Design the fin and rudder for a 400 mm span trainer that steers by rudder alone. Yearly need: 100,000.

Positions are y aft and z up in the airplane's frame. The tail cone's top runs from z 18.7 at y 106 to z 14.8 at y 188, and will be grooved to suit your root. Below it lies the tailplane, z 8.5 to 11.5, with a slot 3.2 wide from y 161.9 to 178.1. The fin must lock the tailplane through that slot. The elevator rises under the rudder, so nothing that moves may go below z 16. The carton allows up to z 75.

The rudder's hinge starts at y 189.5, z 16 and leans back 29.5 degrees. It turns 24 degrees each way against less than 2 mN m. Its horn sits 7.7 mm up the hinge: a blade 1 x 3.2, entering from the left face 6.3 mm behind the hinge and leaning 22 degrees toward it. Mass far aft upsets the balance.

Low mass and a moving rudder point to one moulding in fine polypropylene beads, 3 mm thick, with the hinge in the foam itself. The web is 0.5 mm thick and 1.4 mm long; at 24 degrees it strains by 0.25 x 0.42 / 1.4 = 7.5 %.

The fin reaches z 61.4, about 46 mm above the tail cone. Its front edge runs forward as a low ridge to y 106, which gives a long glued root. The root sinks 1.5 to 3 mm into the cone.

A tab goes down to z 7, through the tailplane's slot and 1.5 mm out below it. It tapers by 0.3 mm at each end to enter easily. Once glued, the tailplane can't slide back.

The rudder's foot is cut level at z 16 to clear the elevator. The horn's slot is lengthened for the blade's slant. The free edges are rounded by 1.2 mm, and a shallow line on each side is decoration.

The part in FreeCAD (millimetres):

```python
"""Fin."""

import math
import FreeCAD as App
import Part
from FreeCAD import Vector


def tan(degrees):
    return math.tan(math.radians(degrees))


def sin(degrees):
    return math.sin(math.radians(degrees))


def cos(degrees):
    return math.cos(math.radians(degrees))


LINE_WIDE, LINE_DEEP = 1.1, 0.45
TAIL_THICK = 3
TAIL_EDGE = 1.2
HINGE_WEB, HINGE_LAND, HINGE_FLANK = 0.5, 1.4, 15  # the web strains 8 % at full throw
RUDDER_FOOT, RUDDER_SWEEP = (189.5, 16), 29.5
FIN_OUTLINE = [(96, 4, 0), (96, 18.2, 0), (163, 24.5, 22), (200, 61.5, 3), (231.5, 59, 2.5), (209.5, RUDDER_FOOT[1], 2), (186.4, RUDDER_FOOT[1], 0), (186.4, 4, 0)]  # y, z, corner radius
FIN_TAB = (162, 178, 7)  # from y, to y, bottom
FIN_ROOT = [(106, 15.8), (FIN_TAB[0], 14.4), (FIN_TAB[0] + 0.3, FIN_TAB[2]), (FIN_TAB[1] - 0.3, FIN_TAB[2]), (FIN_TAB[1], 13.7), (190, 13.2)]
FIN_LINE = [(171, 20), (203.5, 57)]
HORN_THICK, HORN_REACH, HORN_HOLE_AFT, HORN_FOOT_AFT, HORN_WIDE = 1, 11, 1.8, 6.3, 3.2
HORN_LEAN = math.degrees(math.atan2(HORN_FOOT_AFT - HORN_HOLE_AFT, HORN_REACH))
RUDDER_HORN_UP = 7.7
FIN = App.Placement(
    Vector(0, *RUDDER_FOOT),
    App.Rotation(
        Vector(0, -sin(RUDDER_SWEEP), -cos(RUDDER_SWEEP)),
        Vector(0, cos(RUDDER_SWEEP), -sin(RUDDER_SWEEP)),
        Vector(1, 0, 0),
        "ZXY",
    ),
)  # x down the hinge, y aft


def rounded(corners):
    """A face through corners (point, radius)."""
    ends = []
    for i, (p, radius) in enumerate(corners):
        if not radius:
            ends.append((p, None, p))
            continue
        to_last = (corners[i - 1][0] - p).normalize()
        to_next = (corners[(i + 1) % len(corners)][0] - p).normalize()
        half = to_last.getAngle(to_next) / 2
        inward = (to_last + to_next).normalize()
        length = radius / math.tan(half)
        middle = p + inward * (radius / math.sin(half) - radius)
        ends.append((p + to_last * length, middle, p + to_next * length))
    edges = []
    for (start, middle, end), following in zip(ends, ends[1:] + ends[:1]):
        if middle:
            edges.append(Part.Arc(start, middle, end).toShape())
        edges.append(Part.LineSegment(end, following[0]).toShape())
    return Part.Face(Part.Wire(edges))


def prism(points, along):
    """A straight prism on a polygon."""
    return Part.Face(Part.makePolygon(points + points[:1])).extrude(along)


def groove(points, wide, deep, up):
    """A V-groove along points of a surface."""
    start, end = points
    across = (end - start).cross(up).normalize() * wide
    section = [start - up * deep, start + across + up * deep, start - across + up * deep]
    return prism(section, end - start)


def hinge_grooves(reach):
    """Two V-grooves along x that leave the hinge's web."""
    mouth = HINGE_LAND / 2 + (TAIL_THICK - HINGE_WEB / 2) * tan(HINGE_FLANK)
    section = [(-HINGE_LAND / 2, HINGE_WEB / 2), (HINGE_LAND / 2, HINGE_WEB / 2), (mouth, TAIL_THICK), (-mouth, TAIL_THICK)]
    return [prism([Vector(-reach, y, way * z) for y, z in section], Vector(2 * reach, 0, 0)) for way in (1, -1)]


def horn_slot(x):
    """The slot that a horn's slanted blade passes through."""
    half = HORN_WIDE / 2 + 0.1
    lean = TAIL_THICK * tan(HORN_LEAN)
    corner = Vector(x - HORN_THICK / 2 - 0.02, HORN_FOOT_AFT - half - lean, -TAIL_THICK)
    return Part.makeBox(HORN_THICK + 0.04, 2 * half + lean, 2 * TAIL_THICK, corner)


def on_fin(y, z, height=0):
    spot = FIN.inverse().multVec(Vector(0, y, z))
    return Vector(spot.x, spot.y, height)


def make_fin():
    """Fin and rudder in one; the hinge lies along x. The origin is the hinge's foot, at the airplane's y 189.5, z 16; here x runs down the hinge and z to the left."""
    above_root = [*FIN_ROOT, (240, FIN_ROOT[-1][1]), (240, 70), (FIN_ROOT[0][0], 70)]
    profile = rounded([(on_fin(y, z, -TAIL_THICK / 2), radius) for y, z, radius in FIN_OUTLINE])
    fin = profile.extrude(Vector(0, 0, TAIL_THICK))
    rims = [e for e in fin.Edges if abs(e.CenterOfMass.z) > TAIL_THICK / 2 - 0.01]
    fin = fin.makeFillet(TAIL_EDGE, rims)
    fin = fin.common(prism([on_fin(y, z, -TAIL_THICK) for y, z in above_root], Vector(0, 0, 2 * TAIL_THICK)))
    cuts = hinge_grooves(70)
    for way in (1, -1):
        line = [on_fin(y, z, way * TAIL_THICK / 2) for y, z in FIN_LINE]
        cuts.append(groove(line, LINE_WIDE, LINE_DEEP - 0.1, Vector(0, 0, way)))
    cuts.append(horn_slot(-RUDDER_HORN_UP))
    for tool in cuts:
        fin = fin.cut(tool)
    return fin.removeSplitter()


result = make_fin()
Part.show(result)
```
